Please design the mount for two small air valves beside a sliding grip. A 6 mm striker on the grip moves 3 mm up or down and presses one valve or the other.

Datum: the grip's axis, and the striker's middle position as height 0. The valves stand at x = −38, one above and one below, plungers facing. Each body is 20 mm wide and 26 high, starts 11.5 mm from height 0, and has two M4 threads at 18.5 and 30.5 mm.

The grip's housing has a flat face with M4 threads at x = 0, heights 55 and −3. The mount lies on it, 23.5 mm from the axis, and the valves' threaded faces are flush with it. Outside the mount, a 5 mm bracket covers heights 46 to 78, with 5 mm holes at (0, 55) and (−28, 64); it holds the whole group. The valves must not shift: the plungers start 1 mm from the striker. Their springs load the mount only lightly, but the hand loads it too: the striker stops against the housing at both ends of its travel, and the housing steadies the top of the grip's rod. 60 a year.

All faces lie in one plane, so the mount is a flat plate, laser-cut from 4 mm S235 and zinc-plated. Cutting the valves' and the housing's screw holes in one pass keeps their spacing true. But a 4.5 mm hole leaves an M4 screw 0.25 mm each way, at the valve and again at the housing, so a plunger can sit 0.5 mm off, and more if the plate tilts. That is half of its 1 mm gap. So, with these screws slack and the grip at rest in the middle, put a 1 mm feeler between the striker and each plunger, then tighten.

It measures 64 × 120 mm, from x = −54 to 10 and from −46 to 74 in height. That backs both valve bodies fully, reaches across to the housing's flat, and runs up under the bracket.

Four 4.5 mm holes at x = −38 take the valves' screws, and two at x = 0 match the housing's threads. The upper one of these also passes the bracket's screw, which clamps bracket, plate and housing together.

At (−28, 64) there is nothing behind the plate to screw into, so it has its own M4 thread there. With the first screw, this stops it turning on the bracket.

A hard pull on the grip, say 200 N, reaches the bracket through the plate. It acts 25.5 mm from the plate's middle and bends it with 5.1 N·m. Even if only 20 mm of the width carries that, 20 × 4² / 6 = 53 mm³ gives 96 MPa, well below the 235 MPa of S235. One M4 screw clamps with about 3 kN, which at a friction of 0.15 holds 450 N, so the plate does not slip.

The part in OpenSCAD (millimetres):

```openscad
// Valve plate. x = 0 is the grip's axis, and y = -224 the striker's middle position (the brief's height 0); z = 0 is the face toward the bracket.

$fn = 96;

SIDES = [-1, 1];
CLEAR_M4 = 4.5;

GRIP_TOP = -232;
STRIKER_Z = 8;
SENSOR_SCREWS = [-169, -227];
VALVE_PLATE_T = 4;
VALVE_PLATE_X = [-54, 10];
VALVE_PLATE_Z = [-270, -150];
VALVE_PLATE_R = 3;
VALVE_X = -38;
VALVE_LIFT = 11.5;
VALVE_SCREWS = [7, 19];
STRIKER_LEVEL = GRIP_TOP + STRIKER_Z;
BRACKET_SCREW = [-28, -160];
BRACKET_TAP = 4;  // threads at their major diameter

VALVE_SCREW_PLACES = [for (s = SIDES, z = VALVE_SCREWS) [VALVE_X, STRIKER_LEVEL + s * (VALVE_LIFT + z)]];

eps = 1;


module valve_plate_blank() {
    offset(r = VALVE_PLATE_R) offset(delta = -VALVE_PLATE_R)
        translate([VALVE_PLATE_X[0], VALVE_PLATE_Z[0]])
            square([VALVE_PLATE_X[1] - VALVE_PLATE_X[0], VALVE_PLATE_Z[1] - VALVE_PLATE_Z[0]]);
}


module hole(at, d) {
    translate([at[0], at[1], -eps])
        cylinder(d = d, h = VALVE_PLATE_T + 2 * eps);
}


difference() {
    linear_extrude(VALVE_PLATE_T) valve_plate_blank();
    for (z = SENSOR_SCREWS) hole([0, z], CLEAR_M4);
    for (place = VALVE_SCREW_PLACES) hole(place, CLEAR_M4);
    hole(BRACKET_SCREW, BRACKET_TAP);
}
```
